The fixed core of a drone's outrunner motor carries the wound stator outside and the rotor's bearings inside. Datum: mounting face, z upward along the axis.

- Mounting plate: four M3 screws from below on a 25 mm circle, on the x and y axes. Four air slots, 5 mm wide and 11.3 mm long, lie across the diagonals, about 12 mm from the axis.
- Arm: its floor, from z 0 to 2 mm, surrounds this piece with a 36.4 mm hole.
- Stator: bore 32 mm, 8 mm high, underside at z 7 mm; bonded.
- Bearings: two 696, 6 × 15 × 5 mm, at z 2 to 7 and 14 to 19 mm. Thrust pushes the lower one upward.
- Rotor: its underside turns at z 20 mm. The gap between magnets and stator is only 0.5 mm.
- Load: 44 N thrust, 1.2 N m torque, up to 3,900 rpm.
- Stator heat must leave by air and through this piece. Light rain can enter.
- Volume: 480 a year.

With a 0.5 mm magnet gap, the stator and the bearings must share one axis. That makes this a turned part: the stator seat and upper bearing seat are cut in one chucking, and the lower seat is cut with the piece held on the stator seat. 6061-T6 machines well and conducts the stator's heat.

The foot is 36 mm across, and its shoulder at z 7 sets the stator's height. The stator seat is 31.96 mm, which leaves a film for adhesive. Bearing seats are 14.99 mm, a light press. Between them the bore narrows to 13 mm, so the lower bearing meets a shoulder that takes the thrust.

The core ends at z 16, 1 mm above the stator. From there only an 18 mm tower remains, ending at z 19, 1 mm below the rotor.

Eight 5 mm holes carry air up through the core, leaving 2.25 mm of wall to the bearing seats. Four M3 threads, 8 mm deep, take the torque: 1.2 N m / 12.5 mm / 4 = 24 N each.

The part in CadQuery (millimetres):

```python
"""Motor base. Carries the stator outside and both bearings inside"""

import math
import cadquery as cq

STATOR_BORE = 32
STACK = 8
STACK_Z = 7
BASE_D, BASE_H, BASE_CIRCLE, BASE_AIR = 36, 19, 25, (5, 24.5, 15)  # air holes: diameter, circle, angle from the diagonals
BEARING_D = 15
BEARING_W = 5
BEARING_Z = (2, 14)
BEARING_SEAT = BEARING_D - 0.01


def polar(r, angles):
    return [(r * math.cos(math.radians(a)), r * math.sin(math.radians(a))) for a in angles]


def turned(profile):
    """A section of (radius, z), turned about z."""
    return cq.Workplane("XZ").polyline(profile).close().revolve(360, (0, 0, 0), (0, 1, 0))


AIR_HOLES = polar(BASE_AIR[1] / 2, [a + s * BASE_AIR[2] for a in range(45, 360, 90) for s in (1, -1)])

b, seat, (low, high) = BEARING_SEAT / 2, STATOR_BORE / 2 - 0.02, BEARING_Z
base = turned([(b + 0.3, 0), (BASE_D / 2 - 0.4, 0), (BASE_D / 2, 0.4), (BASE_D / 2, STACK_Z), (seat, STACK_Z), (seat, STACK_Z + STACK + 0.5), (seat - 0.5, STACK_Z + STACK + 1), (b + 1.5, STACK_Z + STACK + 1),
               (b + 1.5, BASE_H), (b + 0.3, BASE_H), (b, BASE_H - 0.3), (b, high), (b - 1, high), (b - 1, low + BEARING_W), (b, low + BEARING_W), (b, 0.3)])
base = base.cut(cq.Workplane("XY").pushPoints(AIR_HOLES).circle(BASE_AIR[0] / 2).extrude(BASE_H))
for z, d in ((8, 3), (BASE_H, 2.5)):
    base = base.cut(cq.Workplane("XY").polarArray(BASE_CIRCLE / 2, 0, 360, 4).circle(d / 2).extrude(z))

result = base
```
